This part is the foot of a 42 g toy figure and stands on a table. Two uprights with 10 mm square feet stand on it, 40 mm apart; each has a 5 mm long peg, 7.7 mm across where it grips, and may be pressed down with 50 N. Measured from the point midway between them, there is room for 30 mm to each side and 60 mm to front and rear, and the figure's centre of mass lies up to 75 mm high and 3 mm off to one side; it must not tip on a 10° slope.

Feet couple front to rear by two 5 mm long pegs, 40 mm apart and 5 mm above the table. The part is 10 mm high and offers the kit's holes on a 10 mm grid: 7.6 mm at mid-depth, widening at 1° to both faces, with mouths 8.4 mm wide and 1 mm deep. We need 20,000 a year.

Couplings 40 mm apart, each in a 10 mm cell, make the part 50 mm wide. That gives a 25 mm half-width, where the slope needs 3 + 75 × tan 10° = 16 mm. I make it ten cells long and leave the middle open, as a ring one cell wide.

It is injection moulded in ABS, parted at mid-height, so the bores taper to their waist from both sides by themselves. There are 24 upright holes. The two rear corners are closed on top, because the coupling sockets enter there from behind, 7.5 mm deep.

Solid corners between round holes would sink, so pockets go in 4.4 mm from each face and leave a 1.2 mm web. Beside the sockets they stop at 1 mm, or they would break into them.

The front pegs are hollow and grip on four narrow ribs, since a full round fit would be either loose or too stiff within moulding scatter. The rib flanks lie either along the mould's draw or square to it, so they release.

CAD program (build123d, mm):

```python
"""Base frame. Top and underside are alike; z = 0 is the middle, where the mould parts, and the table is at z = -5.

The origin is the middle of the frame; the uprights stand at y = -5, in the fifth holes of the long sides, counted from the pegs.
"""

from math import radians, tan
from build123d import *

WALL = 0.9
DRAFT = 1
FLARE = 2 * tan(radians(DRAFT))  # what a drafted diameter gains in each mm
POCKET_R = 0.3
CORING = 4.4  # depth of the small pockets from each face of a bar, which leaves a web between them
PITCH = 10  # also the section of every bar
BORE_D = 7.6  # at the middle of the bar; bore and peg have the same draft
MOUTH_D, MOUTH_DEPTH = 8.4, 1
LEAD_IN = 0.3
GRIP, PEG_PLAY = 0.1, 0.1  # at the bore's waist: the interference of a peg's ribs, and the play of its body and lip
PEG_LENGTH, PEG_LIP, PEG_HOLLOW_D = PITCH / 2, 1.2, 5.7
PEG_D = BORE_D + GRIP  # over its ribs
PEG_SIDES, PEG_FLATS = 8, 7.4
RIB_SQUARE = 6  # the four ribs are the corners of this square, so their flanks draw from the mould
FRAME_COLUMNS, FRAME_ROWS = 5, 10
FRAME_WIDTH, FRAME_LENGTH = FRAME_COLUMNS * PITCH, FRAME_ROWS * PITCH
RAIL_X, END_RAIL_Y = (FRAME_WIDTH - PITCH) / 2, (FRAME_LENGTH - PITCH) / 2
FRAME_RING_D = 10.1
FRAME_CORNER_R, FRAME_EDGE_R = 0.5, 0.3
FRAME_SOCKET_DEPTH = 7.5
SOCKET_POCKET_DEPTH = 1  # the pockets beside the sockets stay shallow


def pocket(outline, depth):
    """What a moulded pocket removes, from z = 0 up, with its draft."""
    with BuildPart() as room:
        extrude(outline, depth, dir=(0, 0, 1))
        draft(room.faces().filter_by(Axis.Z, reverse=True), Plane.XY, DRAFT)
    return room.part


def bore_r(down):
    """Radius of a standard bore, so far below the face of its bar."""
    return (BORE_D + FLARE * (PITCH / 2 - down)) / 2


def mouth_r(down):
    """Radius of a standard mouth, so far below the face of its bar."""
    return (MOUTH_D - FLARE * down) / 2


def kit_socket(depth):
    """What a standard socket removes, from z = 0 down: a wider mouth, a lead-in and the bore."""
    bore = [(bore_r(down), -down) for down in (depth, MOUTH_DEPTH)]
    mouth = [(mouth_r(down), -down) for down in (MOUTH_DEPTH - LEAD_IN, 0)]
    with BuildPart() as socket:
        with BuildSketch(Plane.XZ):
            Polygon((0, 0), (0, -depth), *bore, *mouth, align=None)
        revolve(axis=Axis.Z)
    return socket.part


def kit_hole():
    """What a standard hole removes from a bar, about its middle: two sockets that meet."""
    with BuildPart() as hole:
        with Locations((0, 0, PITCH / 2)):
            add(kit_socket(PITCH / 2))
        mirror(about=Plane.XY)
    return hole.part


def hollow_r(up):
    """Radius of a peg's hollow, so far from its root."""
    return (PEG_HOLLOW_D + FLARE * (up - PEG_LENGTH)) / 2


def peg_tube(root_r, tip_r):
    """A tube round a peg's hollow, up from z = 0, with a lead-in at its tip."""
    with BuildPart() as tube:
        with BuildSketch(Plane.XZ):
            Polygon((hollow_r(0), 0), (root_r, 0), (tip_r, PEG_LENGTH - LEAD_IN),
                    (tip_r - LEAD_IN, PEG_LENGTH), (hollow_r(PEG_LENGTH), PEG_LENGTH), align=None)
        revolve(axis=Axis.Z)
    return tube.part


def kit_peg():
    """The standard hollow peg, up from z = 0, with flats and a round lip; it grips a bore by four ribs, between which its wall gives."""
    with BuildPart() as ribs:
        add(peg_tube(PEG_D / 2, PEG_D / 2))
        Box(RIB_SQUARE, RIB_SQUARE, PEG_LENGTH, align=(Align.CENTER, Align.CENTER, Align.MIN), mode=Mode.INTERSECT)
    with BuildPart() as peg:
        add(peg_tube(bore_r(0) - PEG_PLAY / 2, bore_r(PEG_LENGTH) - PEG_PLAY / 2))
        with BuildSketch():
            with PolarLocations(PEG_FLATS / 2, PEG_SIDES):
                Rectangle(WALL, PEG_D, align=(Align.MIN, Align.CENTER))
        extrude(amount=PEG_LENGTH - PEG_LIP, mode=Mode.SUBTRACT)
        add(ribs.part)
    return peg.part


def frame_cells():
    """Centres of the cells round the frame."""
    grid = [(column * PITCH - RAIL_X, row * PITCH - END_RAIL_Y) for column in range(FRAME_COLUMNS) for row in range(FRAME_ROWS)]
    return [(x, y) for x, y in grid if abs(x) == RAIL_X or abs(y) == END_RAIL_Y]


def frame_corners(end):
    """Planes that look out of the two corners of the frame's front (-1) or rear (1) face."""
    return [Plane((x, end * FRAME_LENGTH / 2, 0), x_dir=(1, 0, 0), z_dir=(0, end, 0)) for x in (-RAIL_X, RAIL_X)]


def frame_pockets():
    """The three-cornered pockets between rings and walls, each with its depth."""
    with BuildSketch() as pockets:
        Rectangle(FRAME_WIDTH - 2 * WALL, FRAME_LENGTH - 2 * WALL)
        Rectangle(FRAME_WIDTH - 2 * (PITCH - WALL), FRAME_LENGTH - 2 * (PITCH - WALL), mode=Mode.SUBTRACT)
        with Locations(*frame_cells()):
            Circle(FRAME_RING_D / 2, mode=Mode.SUBTRACT)
        with GridLocations(FRAME_WIDTH, FRAME_LENGTH, 2, 2):  # the outer corners stay solid
            Rectangle(PITCH, PITCH, mode=Mode.SUBTRACT)
        fillet(pockets.vertices(), POCKET_R)
    by_sockets = [face for face in pockets.faces() if face.center().Y > END_RAIL_Y and abs(face.center().X) > PITCH]
    return [(face, SOCKET_POCKET_DEPTH if face in by_sockets else CORING) for face in pockets.faces()]


with BuildPart() as frame:
    with BuildSketch():
        RectangleRounded(FRAME_WIDTH, FRAME_LENGTH, FRAME_CORNER_R)
        Rectangle(FRAME_WIDTH - 2 * PITCH, FRAME_LENGTH - 2 * PITCH, mode=Mode.SUBTRACT)
    extrude(amount=PITCH / 2)
    draft(frame.faces().filter_by(Axis.Z, reverse=True), Plane.XY, DRAFT)
    fillet(frame.edges().group_by(Axis.Z)[-1], FRAME_EDGE_R)
    mirror(about=Plane.XY)
    # A hole in every cell but the two rear corners
    with Locations(*[(x, y) for x, y in frame_cells() if (abs(x), y) != (RAIL_X, END_RAIL_Y)]):
        add(kit_hole(), mode=Mode.SUBTRACT)
    # Pockets from the underside, and the same from the top
    pockets = [Plane.XY.offset(-PITCH / 2) * pocket(outline, depth) for outline, depth in frame_pockets()]
    add(pockets, mode=Mode.SUBTRACT)
    mirror(pockets, Plane.XY, mode=Mode.SUBTRACT)
    # Pegs at the front corners, rooted in the drafted face
    with BuildSketch(*frame_corners(-1)):
        Circle(PEG_D / 2)
    extrude(amount=-WALL / 2)
    with Locations(*frame_corners(-1)):
        add(kit_peg())
    # Sockets for another frame's pegs in the rear corners
    with Locations(*frame_corners(1)):
        add(kit_socket(FRAME_SOCKET_DEPTH), mode=Mode.SUBTRACT)

result = frame.part
```
